The camera of a micro racing quadcopter needs a mount at the nose that looks 20 to 30 degrees upward. The camera weighs 1.8 g. It has a 7 mm lens barrel, a 10 mm bezel in front, and a 9 mm square holder on a 12 mm square board behind. The lens screws out of the holder, and its front stands 8 mm ahead of it. Take the frame plate's top face and centre line as datum; the plate ends at x = 44. Two cage rods hook under it at y = ±7, held by cable ties 2.5 mm wide at x = 36.4. The ties come up through the plate at y = ±5.25 and ±8.75. The rods rise at x = 47 and lean back about 21 degrees from 6 mm up, and the lens must stay behind them. It has to survive crashes; one a year is made.

I want a mount that needs no screws of its own, so it shares the two ties that hold the cage rods. It is a laser-cut strip of 1.5 mm 5052-H32, a grade that bends well, with a single bend.

The face leans back 23 degrees over a 10 mm foot. The lens hole is 7.2 mm, 11.5 mm up the slope, and the camera is glued on from behind, so the metal stands between its board and a blow.

The strip is 16 mm wide. The outer side of each tie passes just beside the foot, and the inner side goes through a 1.6 mm slot at y = ±5.25.

A short slot would end right at the start of the bend and be pulled out of shape. The slots therefore run on through the bend and 5.8 mm up the face. The top corners are cut off by 3.5 mm.

The part in CadQuery (millimetres):

```python
"""Camera bracket. x points to the nose, z up. The origin is the sharp corner where the foot's underside and the
front of the face would meet without the bend's radius: x = 42.8 on the frame plate's top face and centre line."""

import math
import cadquery as cq

SLOT_W = 1.2
ROD = 2.4
RAIL_Y = 7
TIE_OFF = (ROD + SLOT_W) / 2 - 0.05  # from a rod to the middle of the slot beside it
CAMERA_TILT = 23
BRACKET_T = 1.5
BRACKET_W = 16
BRACKET_RISE = 17.5
BRACKET_FOOT = 10
BRACKET_CORNER = 3.5
BRACKET_R, BRACKET_SLOT_W, BRACKET_SLOT_X, BRACKET_SLOT_UP = 1.5, 1.6, -8.3, 5.8  # the tie slots run right through the bend
LENS_UP = 11.5
LENS_HOLE = 7.2


def sin(degrees):
    return math.sin(math.radians(degrees))


def cos(degrees):
    return math.cos(math.radians(degrees))


SLOPE = cq.Plane(origin=(0, 0, 0), xDir=(0, 1, 0), normal=(cos(CAMERA_TILT), 0, sin(CAMERA_TILT)))
BRACKET_SLOT_YS = [s * (RAIL_Y - TIE_OFF) for s in (1, -1)]


def bracket_body():
    top = (-sin(CAMERA_TILT) * BRACKET_RISE, cos(CAMERA_TILT) * BRACKET_RISE)
    back = (top[0] - cos(CAMERA_TILT) * BRACKET_T, top[1] - sin(CAMERA_TILT) * BRACKET_T)
    heel = (-BRACKET_T * (1 + sin(CAMERA_TILT)) / cos(CAMERA_TILT), BRACKET_T)
    return (
        cq.Workplane("XZ", origin=(0, BRACKET_W / 2, 0))
        .polyline([(0, 0), top, back, heel, (-BRACKET_FOOT, BRACKET_T), (-BRACKET_FOOT, 0)])
        .close()
        .extrude(BRACKET_W)
        .edges(cq.selectors.NearestToPointSelector((heel[0], 0, heel[1])))
        .fillet(BRACKET_R)
        .edges(cq.selectors.NearestToPointSelector((0, 0, 0)))
        .fillet(BRACKET_R + BRACKET_T)
    )


face_cuts = (
    cq.Workplane(SLOPE)
    .pushPoints([(0, LENS_UP)])
    .circle(LENS_HOLE / 2)
    .pushPoints([(s * BRACKET_W / 2, BRACKET_RISE) for s in (1, -1)])
    .polygon(4, 2 * BRACKET_CORNER)
    .pushPoints([(y, 0) for y in BRACKET_SLOT_YS])
    .slot2D(2 * BRACKET_SLOT_UP, BRACKET_SLOT_W, 90)
    .extrude(-2 * BRACKET_T)
)
foot_cuts = (
    cq.Workplane("XY")
    .pushPoints([(0, y) for y in BRACKET_SLOT_YS])
    .slot2D(-2 * BRACKET_SLOT_X, BRACKET_SLOT_W)
    .extrude(2 * BRACKET_T)
)

result = bracket_body().cut(face_cuts).cut(foot_cuts)
```
